- Soft part of the seal under a glass shower door. It closes the gap to the bottom rail and sheds water into the tray.
- Datums: the glass's lower edge and mid-plane.
- It is fused to a rigid PVC grip 766 mm long, which extends 4.3 mm either side of the mid-plane and 1 mm below the edge.
- The rail's top is 11 mm below the edge, or 9 to 13 mm depending on how the pane is set. Its shower side is about 4.6 mm from the mid-plane.
- A pivot foot comes 3 mm to the shower side of the mid-plane, 3.2 to 7.2 mm below the edge.
- At the closing end, a frame seal stands 0.8 mm from the grip's end, starting 5.3 mm to the shower side. The pane may shift 2 mm toward it.
- The door swings outward, so this part crosses the rail each time. 20,000 a year.

Crossing the rail at every opening calls for a soft, tough strip: TPU, co-extruded on the PVC grip.

Two blades share the work. The wiper hangs behind the pivot foot, about 0.6 mm clear of it, and so runs unbroken along the door. It reaches 14 mm below the glass edge. That laps the rail by 3 mm, and by 1 to 5 mm over the pane's settings. It is drawn about 0.5 mm into the rail's side, so it bears there lightly when the door is first hung, and it tapers to 0.7 mm so that it folds easily.

Each closing then drags the wiper in over the rail with its tip trailing outward. Its root stops 4.3 mm from the mid-plane, short of the rail's side at 4.6 mm, so nothing draws the tip over the edge. From the pivot to the closing end it can stay folded on the rail's top. It still shuts the gap there, being 1 to 5 mm longer than the gap, but water on the rail can stand against it and creep under. A spray test on a door that has been opened and shut is still to be done.

The second blade is a curved drip lip, reaching 11 mm toward the shower and 5 mm down. It stays above the rail at every setting and drops water into the tray.

Both ends are mitred at 45 degrees. The wiper keeps almost its full length, while the lip is cut back more than 2 mm clear of the frame seal.

CAD program (CadQuery, mm):

```python
"""Bottom fin. The wiper passes behind the pivot's foot and shuts the gap to the rail; the lip sheds water into the tray.

x = 0 is the glass's lower edge and x points up; y = 0 is its mid-plane and y points into the shower; z runs along the door."""

from math import atan2, cos, radians, sin, tan
import cadquery as cq

OPENING = 788  # between the uprights
RAIL_D = 16
RAIL_BOW = 0.5
GLASS_T = 6
CLOSING_GAP, PIVOT_GAP, RAIL_GAP = 13, 11, 11
GLASS_W = OPENING - CLOSING_GAP - PIVOT_GAP
ADJUST = 2  # each clamp slides so far every way on the pane before it is tightened, which squares and centres the leaf
SEAL_T = 1
GRIP_GAP = 0.3
GRIP_W = GLASS_T + 2 * (GRIP_GAP + SEAL_T)
SOFT_T = 0.7  # the skin on the grip, tips of the wiper and the lip
WIPER_Y, WIPER_LAP, WIPER_PRESS = GRIP_W / 2 - 0.8, ADJUST + 1, 0.4  # as drawn, the wiper laps the rail's inner side at every height of the pane, and bears on it; after a closing it can lie folded on the rail's top
DRIP_Y, DRIP_DROP, DRIP_MITRE = 11, 5, 45  # the drip lip stays above the rail; its ends are cut back from the frame seal
BOTTOM_SEAL_L = GLASS_W + 2 * SEAL_T


def fin(root, tip):
    """A curved fin that tapers from its root to its tip."""
    # the spine leaves the root along +y and bends towards -x
    dx, dy = root[0] - tip[0], tip[1] - root[1]
    radius = (dx**2 + dy**2) / (2 * dx)
    sweep = atan2(dy, radius - dx)

    def flank(t, side):
        r = radius + side * (SEAL_T + t * (SOFT_T - SEAL_T)) / 2
        return root[0] - radius + r * cos(t * sweep), root[1] + r * sin(t * sweep)

    return (
        cq.Workplane("XY")
        .moveTo(*flank(0, 1))
        .threePointArc(flank(0.5, 1), flank(1, 1))
        .lineTo(*flank(1, -1))
        .threePointArc(flank(0.5, -1), flank(0, -1))
        .close()
    )


side, tip = GRIP_W / 2, -RAIL_GAP - WIPER_LAP
lean = RAIL_D / 2 - RAIL_BOW - WIPER_PRESS - GLASS_T / 2
soft = (
    cq.Workplane("XY")
    .polyline([(-SEAL_T, WIPER_Y), (-SEAL_T, side), (SEAL_T, side), (SEAL_T, side + SOFT_T), (-SEAL_T - SOFT_T, side + SOFT_T),
               (-3 * SEAL_T, side + 0.1), (tip, lean + SOFT_T), (tip, lean)])
    .close()
    .extrude(BOTTOM_SEAL_L, both=True)  # overlong, the mitres cut it to length
    .union(fin((0, side), (-DRIP_DROP, DRIP_Y)).extrude(BOTTOM_SEAL_L, both=True))
)

# mitred, so that the wiper keeps its full length
top = DRIP_Y + 2 * SEAL_T
low_z, top_z = [BOTTOM_SEAL_L / 2 - (y - WIPER_Y) * tan(radians(DRIP_MITRE)) for y in (0, top)]
mitred = (
    cq.Workplane("YZ")
    .polyline([(0, -low_z), (top, -top_z), (top, top_z), (0, low_z)])
    .close()
    .extrude(2 * RAIL_D, both=True)
)

result = soft.intersect(mitred)
```
